A robotic mower's front axle rocks ±3° about a lengthwise pivot, and we need the pin for it, 20,000 a year. Measured from the middle of the pivot, the pin passes through two plastic saddles with 10.1 mm bores, whose outer faces are at 31.2 mm to the front and to the rear. Between them the axle turns on two polymer bushes with 10.04 mm bores, each reaching from 14.9 to 27.9 mm. The axle carries about 100 N standing and 300 N over bumps; its two wheel motors also twist it about the wheels' axis with up to 9 N·m each, which only the pivot holds; fore-and-aft thrust goes through the bush flanges. The saddles are split at the pivot's height: the pin goes through the axle from the front, and both are then lifted into place. It must stay put in mud and water for years, and has to come out again for service.

The load is small for a 10 mm pin. Bumps put 150 N on each bush, and the motors' 18 N·m, over the 42.8 mm between the bushes' middles, adds 420 N. These 570 N over 10 × 13 mm are 4.4 MPa, which a polymer bush bears at such slow rocking, and they bend the pin at under 60 MPa, where soft stainless yields at about 200. So wear and rust matter more than strength. I choose stainless 304, which can run bare in wet polymer bushes. The shank is 9.95 mm, 0.09 under the bush bore, so it turns freely without much rattle.

At 20,000 a year I cold head it: the 14 × 3 mm head forms from the wire and stops the pin at the front saddle. At the rear an 8 mm groove is rolled in for a standard E-clip, ordered in stainless because the plain spring steel one would rust away in the mud; a screwdriver removes it once the axle is down. From head to groove is 62.7 mm against 62.4 mm over the saddles, so 0.3 mm of play keeps the clip from being squeezed. Nearly 2 mm of shank remains beyond the groove to back the clip, with a 0.4 mm chamfer to lead the pin in. The groove lies outside the saddles, so the thinnest section carries no bending.

The model, in FreeCAD:

```python
"""Axle pin."""

import math
import FreeCAD as App
import Part
from FreeCAD import Vector

PIVOT_D = 10
SADDLE_X = 31.2


def pin_profile(d, head, head_h, grip, groove, clip):
    """A headed pin with a groove for an E-clip; z = 0 under the head, the shank toward -z."""
    end = -grip - clip - 2
    radius = 0.4
    bend = radius * (1 - math.sqrt(0.5))
    arc = Part.Arc(
        Vector(head / 2 - radius, 0, head_h),
        Vector(head / 2 - bend, 0, head_h - bend),
        Vector(head / 2, 0, head_h - radius),
    ).toShape()
    corners = [
        (head / 2, head_h - radius),
        (head / 2, 0),
        (d / 2, 0),
        (d / 2, -grip),
        (groove / 2, -grip),
        (groove / 2, -grip - clip - 0.05),
        (d / 2, -grip - clip - 0.05),
        (d / 2, end + 0.4),
        (d / 2 - 0.4, end),
        (0, end),
        (0, head_h),
        (head / 2 - radius, head_h),
    ]
    lines = Part.makePolygon([Vector(x, 0, z) for x, z in corners])
    return Part.Face(Part.Wire([arc] + lines.Edges))


AXLE_PIN = (PIVOT_D - 0.05, 14, 3, 2 * SADDLE_X + 0.3, 8, 1)


def make_pin(sizes):
    return pin_profile(*sizes).revolve(Vector(0, 0, 0), Vector(0, 0, 1), 360)


result = make_pin(AXLE_PIN)
Part.show(result)
```
